This is the air side of a hollow fuel cell plate. It leads hydrogen, air and coolant from their ports past a seal, spreads the coolant and feeds air to one cell. Datum: plate centre, upper face z = 0; a half turn repeats everything.
- Above, at z = 0, the hydrogen side: 20 hollow ribs at 2.6 mm pitch, ending at x = 23.3; hollow dimples in rows at x = 25.6, 28.6, 31.6 and 34.6; hydrogen slots at (31.2, 21.5) and (34.2, 16.3).
- Below: a 42 x 53 mm diffusion layer at z = -1.05; beyond it, bare film at -1.45.
- Field: x ±36.6, y ±26.8, end wall y -7.4 to 12.6, flanks 30° off y.
- Ports, 3.6 mm outside it, to x = 50.8: hydrogen y 13.9 to 26.8, coolant -4.8 to 10.3, air -26.8 to -8.4.
- 3 mm pin at (56.7, 10.9).
- 25 A, 3 bar, 80 °C; 200,000 yearly.

Three fluids must pass under a seal, so the feeds are tunnels pressed into this piece: two for hydrogen, three for air and three for coolant at each end, 1.4 mm wide at the crest. The hydrogen tunnels end under the given slots. The air tunnels end at slots of 0.8 x 2.2 mm cut here.

It is 316L strip, 0.35 mm thick, embossed and then trimmed and pierced. Walls slope at 30° and inside bends are 0.3 mm, because the rib profile stretches by about 24%.

Twenty hollow ribs lie back to back with those above and stand 0.7 mm proud, which brings them to the diffusion layer. They are 40 mm long and stop short of the plenums, which leaves a cross gutter where air can spread.

Each plenum starts at x = 22.2, under the ends of the upper ribs, and so feeds their hollows. A 23 mm baffle at x = 30, between two dimple rows, turns coolant outward. On each plenum 39 studs reach down to the bare film and support it.

The model, in CadQuery:

```python
"""Cathode half."""

from math import cos, radians, tan
import cadquery as cq

SHEET = 0.35
TAB_X, END_X, SIDE_Y = 60, 56.6, 32
CORNER_X, CORNER_Y, TAB_Y, STEP_Y, OUTLINE_R = 53.6, 29.1, 26.6, 2.5, 2.5
HOLE_D, HOLE_AT = 3.2, (56.7, 10.9)  # clear of the stack's insulating pins, which have the size of ISO 8734 3 m6
FIELD_X, FIELD_Y, PORT_X, WEB, PORT_R = 36.6, 26.8, 50.8, 3.6, 2.4
NOSE_Y, NOSE_W, SLANT = 2.6, 20, 30  # the field's end wall, and the angle of its two flanks
COOLANT_Y0, COOLANT_Y1 = -4.8, 10.3
FUEL, AIR = 1, -1  # the side of the coolant port on which each gas port lies
WALL = 0.3
DRAFT, BEND_R, RIB_R = 30, WALL, 0.45  # walls slope, bends have this inside radius, rib ends are rounded
RIBS = 20
PITCH = 2.6
DIMPLE_STEP = 3
TUNNEL_W, TUNNEL_L, TUNNEL_R = 1.4, 6.5, 0.6
COOLANT_TUNNELS, COOLANT_PITCH, COOLANT_X = 3, 3.6, 35.4
GAS_TUNNELS, GAS_PITCH, FEED_Y = {FUEL: 2, AIR: 3}, 6, {FUEL: 19, AIR: -16.4}
SLOT_W, SLOT_L, SLOT_IN = 0.8, 2.2, 0.2
PLENUM_X, PLENUM_Y, PLENUM_H, PLENUM_LAND, PLENUM_NOSE_W = 22.2, 25.4, 0.5, 2.3, 13
BAFFLE_X, BAFFLE_L, BAFFLE_W = 30, 23, 1.4  # turns the coolant toward the outer ribs
AIR_RIB_L, AIR_RIB_W, AIR_DEPTH = 40, 1, 0.7  # the air channels end short of the plenums, in an open cross gutter
STUD_D, STUD_X = 0.9, 24.6
STUD_ROWS = [range(-8, 9, 2), range(-7, 10, 2), range(-6, 9, 2), (-5, 7), (-4, 6), range(-3, 6, 2), range(-2, 5, 2)]
DIFFUSION = 0.4
SLAB = (150, 94, 12)  # block on which each face of a half is shaped
SHIFT = WALL * tan(radians(45 - DRAFT / 2))  # how far a crest's edge moves from the outside of the foil to its inside
ENDS = [cq.Location((0, 0, 0), (0, 0, 1), angle) for angle in (0, 180)]


def turned(points):
    return [(-x, -y) for x, y in points]


def both_ends(points):
    return points + turned(points)


def row(pitch, count):
    """Evenly spaced positions, centred on zero."""
    return [(n - (count - 1) / 2) * pitch for n in range(count)]


def flank(side, y, out=0):
    """The point at y on a slanted flank of the field, or on the line that runs `out` beyond it."""
    along = side * (y - NOSE_Y) - NOSE_W / 2
    return FIELD_X - along * tan(radians(SLANT)) + out / cos(radians(SLANT)), y


def gas_feeds(side):
    """The inner ends of a row of gas tunnels at both ends of the plate, each with x pointing at its port."""
    x, y = flank(side, FEED_Y[side])
    at = cq.Location((x, y, 0), (0, 0, 1), side * SLANT)
    return [end * at * cq.Location((-SLOT_IN, step, 0)) for end in ENDS for step in row(GAS_PITCH, GAS_TUNNELS[side])]


def gas_port(side, y):
    return [flank(side, y, WEB), (PORT_X, y), (PORT_X, side * FIELD_Y), flank(side, side * FIELD_Y, WEB)][::side]


def plenum_side(side):
    nose, edge = NOSE_Y + side * PLENUM_NOSE_W / 2, side * PLENUM_Y
    return [flank(side, nose, -PLENUM_LAND), flank(side, edge, -PLENUM_LAND), (PLENUM_X, edge)][::side]


def coolant_tunnels():
    """The corners of the coolant tunnels, which open into the plenum's nose."""
    nose, end = plenum_side(FUEL)[0][0], COOLANT_X + TUNNEL_L
    corners = []
    for step in row(COOLANT_PITCH, COOLANT_TUNNELS):
        low, high = NOSE_Y + step - TUNNEL_W / 2, NOSE_Y + step + TUNNEL_W / 2
        corners += [(nose, low), (end, low), (end, high), (nose, high)]
    return corners


def studs():
    return both_ends([(STUD_X + row * DIMPLE_STEP / 2, n * PITCH) for row, places in enumerate(STUD_ROWS) for n in places])


OUTLINE = both_ends([(CORNER_X, -SIDE_Y), (END_X, -CORNER_Y), (END_X, -STEP_Y), (TAB_X, STEP_Y), (TAB_X, TAB_Y), (CORNER_X, SIDE_Y)])
COOLANT_PORT = [(FIELD_X + WEB, COOLANT_Y0), (PORT_X, COOLANT_Y0), (PORT_X, COOLANT_Y1), (FIELD_X + WEB, COOLANT_Y1)]
PORTS = [gas_port(FUEL, COOLANT_Y1 + WEB), COOLANT_PORT, gas_port(AIR, COOLANT_Y0 - WEB)]
PORTS += [turned(port) for port in PORTS]
HOLES = both_ends([HOLE_AT])
PLENUM = plenum_side(AIR) + coolant_tunnels() + plenum_side(FUEL)
RIB_PLACES = [cq.Location((0, y, 0)) for y in row(PITCH, RIBS)]
FEEDS = {"hydrogen": gas_feeds(FUEL), "air": gas_feeds(AIR)}


def rounded(points, radius=PORT_R):
    """A polygon with round corners."""
    face = cq.Face.makeFromWires(cq.Wire.makePolygon(points, close=True))
    return face.fillet2D(radius, face.Vertices()).outerWire()


def bar(x0, x1, width, radius):
    """A rectangle along x with round corners."""
    return rounded([(x0, -width / 2), (x1, -width / 2), (x1, width / 2), (x0, width / 2)], radius)


def level(height, inside):
    """How far from the seam a half's outer face (inside = 0) or welded face (1) lies where it is pressed out by `height`."""
    return SHEET + height - inside * (WALL if height else SHEET)


def sloped(plan, root, crest, inset, taper=-DRAFT):
    """A plan at the level `crest`, set back by `inset`, with sloping walls up to the level `root`."""
    wires = plan.offset2D(-inset) if inset else [plan]
    return (
        cq.Workplane("XY")
        .newObject(wires)
        .toPending()
        .extrude(root - crest, taper=taper)
        .translate((0, 0, crest))
    )


def round_crest(raised, inside):
    return raised.edges("<Z").fillet(BEND_R if inside else BEND_R + WALL)


def placed(raised, places):
    return cq.Workplane("XY").newObject([raised.val().moved(place) for place in places])


def cathode_form(inside):
    """All that lies above one face of the cathode half, with its plenums, tunnels, ribs and studs"""
    floor, plenum, crest, film = (-level(height, inside) for height in (0, PLENUM_H, AIR_DEPTH, AIR_DEPTH + DIFFUSION))
    inset = SHIFT * inside
    foot_r = BEND_R + WALL if inside else BEND_R

    # plenums with their baffles and coolant tunnels
    baffle = cq.Workplane("XY").center(BAFFLE_X, NOSE_Y).slot2D(BAFFLE_L, BAFFLE_W, 90).val()
    chamber = sloped(rounded(PLENUM, TUNNEL_R), floor, plenum, inset)
    chamber = chamber.cut(sloped(baffle, floor, plenum, -inset, DRAFT))
    chamber = round_crest(chamber, inside)

    tunnel = round_crest(sloped(bar(0, TUNNEL_L, TUNNEL_W, TUNNEL_R), floor, plenum, inset), inside)

    # back to back with the anode's; the coolant runs inside
    rib = round_crest(sloped(bar(-AIR_RIB_L / 2, AIR_RIB_L / 2, AIR_RIB_W, RIB_R), floor, crest, inset), inside)

    form = (
        cq.Workplane("XY")
        .box(*SLAB, centered=(True, True, False))
        .translate((0, 0, floor))
        .union(placed(chamber, ENDS))
        .union(placed(tunnel, FEEDS["hydrogen"] + FEEDS["air"]))
        .union(placed(rib, RIB_PLACES))
    )
    feet = cq.selectors.BoxSelector((-TAB_X, -SIDE_Y, floor - 0.01), (TAB_X, SIDE_Y, floor + 0.01))
    form = form.edges(feet).fillet(foot_r)

    # they reach the film, beside the diffusion layer
    stud_r, stud_h = STUD_D / 2 - inset, plenum - film
    cone = cq.Solid.makeCone(stud_r, stud_r + stud_h * tan(radians(DRAFT)), stud_h, cq.Vector(0, 0, film))
    stud = round_crest(cq.Workplane(obj=cone), inside)
    form = form.union(placed(stud, [cq.Location((x, y, 0)) for x, y in studs()]))
    return (
        form.edges("%CIRCLE")
        .filter(lambda edge: edge.IsClosed() and abs(edge.Center().z - plenum) < 0.01)
        .fillet(foot_r)
    )


def pierced_plate(slots):
    """The outline, with six ports, two locating holes and the slots, as a thick block."""
    slot = cq.Workplane("XY").slot2D(SLOT_L, SLOT_W, 90).val()
    wires = [rounded(OUTLINE, OUTLINE_R)]
    wires += [rounded(port) for port in PORTS]
    wires += [slot.moved(place) for place in slots]
    return (
        cq.Workplane("XY")
        .newObject(wires)
        .toPending()
        .pushPoints(HOLES)
        .circle(HOLE_D / 2)
        .extrude(SLAB[2] / 2, both=True)
    )


slots = FEEDS["air"]

outer, welded = cathode_form(inside=0), cathode_form(inside=1)
result = pierced_plate(slots).intersect(outer).cut(welded)
```
